Frame for the touch screen in a console's face, between the screen and the head's skin. Staff stand in front or to one side, and wipe the face with disinfectant.

Datum: floor of the head's recess, on the screen's axis; forward is toward the viewer; mm.

- Recess floor: 254 × 208, sides bowed by 11, top and bottom by 17, corners 19. It widens to 262 × 216 toward the face, which lies 8 forward.
- Window in that floor: 218 × 168.
- Screen: 197 × 148 active, glass 3.5 behind the floor.
- Foam gasket on the glass: 5 thick when free, 202 × 152 inside, 214 × 164 outside. This piece must press it and keep liquid out.
- Touch forces only.
- 2,000 pieces a year.

The frame has to do two jobs: meet the recess outside and press the gasket inside. I mould it in ABS as a hollow ring, 252 × 206 mm and 12 mm high, open at the back. A solid ring of that section would sink and warp, so the outer wall is about 2.5 mm thick, and the funnel thins from about 4.5 at the land (5 near the corners) to about 3 at the front. Its thick end can still sink a little, so I look there first on the trial mouldings.

The foot is 1 mm smaller than the recess floor on every side, and its outer wall is bonded there. The piece stands 4 mm proud of the face.

The funnel narrows from about 232 × 186 mm at the front to a 200 × 150 mm opening, which shows the whole active area. At mid-height its sides lean 56° from the axis, so a viewer standing 45° aside loses only about 5 mm of the picture there.

Round the opening a flat land, 6 mm wide, bears on the gasket and squeezes it from 5 to about 3.6 mm.

The part in CadQuery (millimetres):

```python
"""Bezel."""

import cadquery as cq

THIN_WALL = 2.5
BEZEL_FOOT, BEZEL_FACE, BEZEL_MOUTH = (126, 103, 11, 17, 18), (123, 100, 10.5, 16.5, 17), (116, 93, 9, 13, 12)
SCREEN = (100, 75, 0.2, 0.2, 4)
BEZEL_H = 12


def cushion(y, size, grow=0.0):
    """A frame outline of four bowed sides and round corners."""
    a, b, side_bow, top_bow, r = size
    a, b, r = a + grow, b + grow, max(r + grow, 1)
    x, z = a - side_bow, b - top_bow
    outline = (
        cq.Workplane("XZ", origin=(0, y, 0))
        .moveTo(-x, -z)
        .threePointArc((0, -b), (x, -z))
        .threePointArc((a, 0), (x, z))
        .threePointArc((0, b), (-x, z))
        .threePointArc((-a, 0), (-x, -z))
        .close()
    )
    face = cq.Face.makeFromWires(outline.val())
    return face.fillet2D(r, face.Vertices()).outerWire()


def through(*outlines):
    """A ruled solid through flat outlines."""
    return cq.Workplane(obj=cq.Solid.makeLoft(list(outlines), True))


def bezel_form():
    """Drawn with its back at y = 0."""
    face, lip = -BEZEL_H, -1.5
    outside = through(cushion(0, BEZEL_FOOT), cushion(face + 2, BEZEL_FOOT, -0.8), cushion(face, BEZEL_FACE))
    room = through(cushion(1, BEZEL_FOOT, -THIN_WALL), cushion(face + THIN_WALL, BEZEL_FOOT, -THIN_WALL - 0.9)).cut(
        through(cushion(face + 1, BEZEL_MOUTH, 2.6), cushion(0, SCREEN, 6), cushion(2, SCREEN, 5.8)))
    funnel = through(cushion(face - 1, BEZEL_MOUTH, 1), cushion(lip, SCREEN), cushion(1, SCREEN, -0.1))
    return outside.cut(room).cut(funnel)


result = bezel_form()
```
